We need the clockwise propeller (seen from above) for a 5-inch class racing quadcopter. It is the part that crashes use up fastest.

- It drops over an M5 shaft onto a flat seat 11 mm across. A locknut with an 11.8 mm flange, 7.1 mm high, clamps it.
- The shaft's thread runs from 4.8 to 14.8 mm above the seat, and the nut needs all its height on it.
- At the blades' height, the nearest fixed part of the craft is 65.2 mm from the axis.
- It should lift about 12 N at 30,000 rpm, with no more than 0.15 N m, and bear up to 36,000 rpm in fast flight.
- Light knocks against gates should bend it, not shatter it.
- 1,000 a year on new craft, and many more as spares.

Knocks and the demand for spares point to an injection moulding in polycarbonate, which is tough and can bend without shattering. Three blades, 124.5 mm across, pass the nearest part by 3 mm. Their pitch is about 2π x 46 x 3.0 / 8.9 = 97 mm at 46 mm radius. Thrust and torque remain to be tested.

The blades thin from 2.6 mm at 10 mm radius to 1.2 mm at the tip, because the pull of their own mass grows towards the hub. A blend of 1.5 mm softens the corner where they join it. Leading and trailing edges keep a 0.6 mm land so that the mould fills.

The hub is 13 mm across, enough for the nut's flange, with 1 degree of draft. At 6.5 mm thick it puts the nut's top 13.6 mm above the seat, 1.2 mm below the thread's end. The 5.1 mm bore centres it on the shaft.

The model, in build123d:

```python
"""Propeller CW."""

from math import cos, hypot, radians, sin, tan
from build123d import *

BLADES, PROP_D, HUB_D, HUB_H, HUB_BORE, HUB_DRAFT = 3, 124.5, 13, 6.5, 5.1, 1
CAMBER, ROOT_BLEND = 0.05, 1.5
EDGE_LAND = 0.6
BLADE = [  # radius, leading edge (across, high), trailing edge (across, high), thickness
    (4, (3.6, 4.8), (-3.2, 1.4), 3.2),
    (10, (6.6, 6.5), (-3.6, 0.8), 2.6),
    (16, (8.4, 7.1), (-3.1, 0.5), 2.1),
    (22, (9.2, 6.9), (-2.1, 0.6), 1.7),
    (28, (9.6, 6.4), (-1.2, 0.8), 1.6),
    (34, (9.6, 5.8), (-0.6, 1.1), 1.5),
    (40, (9.4, 5.1), (-0.2, 1.3), 1.4),
    (46, (8.9, 4.4), (0, 1.4), 1.4),
    (52, (7.9, 3.8), (0, 1.5), 1.3),
    (57, (6.6, 3.2), (-0.1, 1.5), 1.3),
    (60, (5.1, 2.7), (-0.3, 1.4), 1.3),
    (PROP_D / 2, (2, 2), (-0.5, 1.3), 1.2),
]
AEROFOIL = [(0, 0), (0.1, 0.7), (0.3, 1), (0.55, 0.85), (0.8, 0.45), (1, 0)]  # share of chord, share of thickness
ON_FLOOR = (Align.CENTER, Align.CENTER, Align.MIN)


def polar(r, angle):
    return r * cos(radians(angle)), r * sin(radians(angle))


def turned(profile):
    """A half section (radius, height), ready to be revolved about z."""
    return Face(Wire.make_polygon([(r, 0, z) for r, z in profile]))


def sector(inner, outer, arc):
    """A piece of a ring that lies evenly about +x."""
    a, b = ([polar(r, way * arc / 2) for way in (-1, 0, 1)] for r in (inner, outer))
    return Face(Wire([Edge.make_three_point_arc(*b), Edge.make_line(b[2], a[2]), Edge.make_three_point_arc(*a[::-1]), Edge.make_line(a[0], b[0])]))


def mean_line(row, share, hand):
    """The point of a blade section that lies a share of the chord behind the leading edge."""
    radius, (y0, z0), (y1, z1), _ = row
    return Vector(radius, hand * (y0 + (y1 - y0) * share), z0 + (z1 - z0) * share + 4 * CAMBER * (y0 - y1) * share * (1 - share))


def blade_section(row, hand):
    _, (y0, z0), (y1, z1), thickness = row
    upright = thickness * hypot(y0 - y1, z0 - z1) / (y0 - y1)
    back, face = ([mean_line(row, s, hand) + Vector(0, 0, way * (EDGE_LAND + (upright - EDGE_LAND) * t) / 2) for s, t in AEROFOIL] for way in (1, -1))
    shares = [s for s, _ in AEROFOIL]
    return Face(Wire([Edge.make_spline(back, parameters=shares), Edge.make_line(back[-1], face[-1]), Edge.make_spline(face, parameters=shares), Edge.make_line(face[0], back[0])]))


hand = -1

hub_r = lambda z: HUB_D / 2 - z * tan(radians(HUB_DRAFT))
low, high = -2 * ROOT_BLEND, HUB_H + 2 * ROOT_BLEND
on_hub = lambda p: abs(hypot(p.X, p.Y) - hub_r(p.Z)) < 0.01 and low + 1 < p.Z < high - 1
with BuildPart() as blade:  # with its share of the hub
    loft([blade_section(row, hand) for row in BLADE])
    with Locations(Pos(0, 0, low) * Rot(0, 0, 180)):
        Cone(hub_r(low), hub_r(high), high - low, align=ON_FLOOR)
    fillet(blade.edges().filter_by(lambda e: all(on_hub(e @ t) for t in (0, 0.5, 1))), ROOT_BLEND)
    revolve(turned([(0, HUB_H), (HUB_D / 2 + ROOT_BLEND / 2, HUB_H), (HUB_D / 2 + 2 * ROOT_BLEND, high), (0, high)]), mode=Mode.SUBTRACT)
    extrude(sector(HUB_BORE / 2, PROP_D, 360 / BLADES), high, dir=(0, 0, 1), mode=Mode.INTERSECT)
with BuildPart() as propeller:
    with PolarLocations(0, BLADES):
        add(blade.part)

result = propeller.part
```
